This piece joins a two-finger gripper to a robot's tool face and must let the gripper slide in from the front and be fixed from its two sides, under 12 Nm of twist and 4 Nm of bending. With the centre of the tool face as datum, the arm has a 31.5 mm recess, four M6 threads on a 50 mm circle at 45°, a 6 mm pin hole at x 0, y 25 and an 8 mm connector at x 8, y 0; the gripper's body fills x −23.5 to 52 mm, begins 6.2 mm above the face and has four M3 threads in each end at height 16 mm and y ±6 and ±18. A shim of 0.3 to 0.7 mm may fill the play at one end, and 200 are needed a year.

A U that takes the body between two legs suits sliding in and fixing from the sides. It is milled from solid 6061, since pilot and legs must be true to each other.

The opening is 76 mm for a 75.5 mm body, so it enters freely over 0.8 mm lead-ins, and a shim takes up the rest. The legs are 3 mm thick, enough to countersink the M3 heads. Across 76 mm, 12 Nm puts about 160 N on each leg's four screws. The legs are 23 mm high, which leaves 7 mm of metal above the screw line.

The floor is 6 mm thick. The M6 screws need button heads, 3.3 mm high: these are sunk 3.5 mm into it, clear of the body, and clamp on 2.5 mm. A 6 mm cap head would hit the body. A pilot of 31.45 mm, 2.5 mm long, centres the bracket. The pin hole is 5.98 mm for a pressed dowel, and a 9 mm hole passes the connector. The pilot has only 0.05 mm of play in the recess, so the pin hole needs a position tolerance of 0.02 mm from the pilot, or pin and pilot may not go in together.

CAD program (CadQuery, mm):

```python
"""Gripper bracket."""

import math
import cadquery as cq

SIDES = (-1, 1)
CLEARANCE = {2: 2.4, 2.5: 2.9, 3: 3.4, 4: 4.5, 5: 5.5, 6: 6.6, 8: 9}
SUNK_HEAD = 2.24  # ISO 10642 head diameter over thread diameter
SLIP = 0.05  # comes off the shaft in a sliding or bonded fit
DOWEL_FIT = 0.02  # a hole that holds an m6 dowel is reamed so much under size


def polar(radius, angle):
    return (radius * math.cos(math.radians(angle)), radius * math.sin(math.radians(angle)))


def circle_of(radius, count, start=0):
    return [polar(radius, start + 360 * k / count) for k in range(count)]


M6_WELL = (11, 3.5)
TOOL_RECESS = 31.5
TOOL_BOLTS = circle_of(25, 4, 45)
TOOL_PIN = (0, 25)
LEAD_HOLE = 8
LEAD_AT = (8, 0)
TOOL_PILOT = 2.5
BRACKET_X, BRACKET_HALF, BRACKET_BASE, BRACKET_LEG, BRACKET_HEIGHT = (-26.5, 55.5), 31, 6, 3, 23
BRACKET_CORNER, BRACKET_LEAD_IN, BODY_BLEND = 6, 0.8, 1
BRACKET_SCREWS = [(y, 16) for y in (-18, -6, 6, 18)]


def both_sides(edge):
    return edge + [(-x, y) for x, y in reversed(edge)]


left, right = BRACKET_X
middle = ((left + right) / 2, 0, 0)
mouth = (right - left) / 2 - BRACKET_LEG

channel = (
    cq.Workplane("XZ", origin=middle)
    .polyline(both_sides([
        (mouth, BRACKET_BASE),
        (mouth, BRACKET_HEIGHT - BRACKET_LEAD_IN),
        (mouth + BRACKET_LEAD_IN, BRACKET_HEIGHT),
    ]))
    .close()
    .extrude(BRACKET_HALF, both=True)
)
pilot = (
    cq.Workplane("XY")
    .circle((TOOL_RECESS - SLIP) / 2)
    .extrude(-TOOL_PILOT)
    .edges("<Z")
    .chamfer(0.5)
)

bracket = (
    cq.Workplane("XY", origin=middle)
    .box(right - left, 2 * BRACKET_HALF, BRACKET_HEIGHT, centered=(True, True, False))
    .edges("|X and >Z")
    .fillet(BRACKET_CORNER)
    .edges("|Y and <Z")
    .fillet(BODY_BLEND)
    .cut(channel)
    .union(pilot)
)

floor = cq.Workplane("XY", origin=(0, 0, BRACKET_BASE))
bracket = bracket.copyWorkplane(floor).pushPoints(TOOL_BOLTS).cboreHole(CLEARANCE[6], *M6_WELL)
bracket = bracket.copyWorkplane(floor).pushPoints([TOOL_PIN]).hole(6 - DOWEL_FIT)
bracket = bracket.copyWorkplane(floor).pushPoints([LEAD_AT]).hole(LEAD_HOLE + 1)

for s, x in zip(SIDES, BRACKET_X):
    side = cq.Workplane(cq.Plane(origin=(x, 0, 0), xDir=(0, s, 0), normal=(s, 0, 0)))
    bracket = (
        bracket.copyWorkplane(side)
        .pushPoints(BRACKET_SCREWS)
        .cskHole(CLEARANCE[3], SUNK_HEAD * 3, 90, depth=BRACKET_LEG)
    )

result = bracket
```
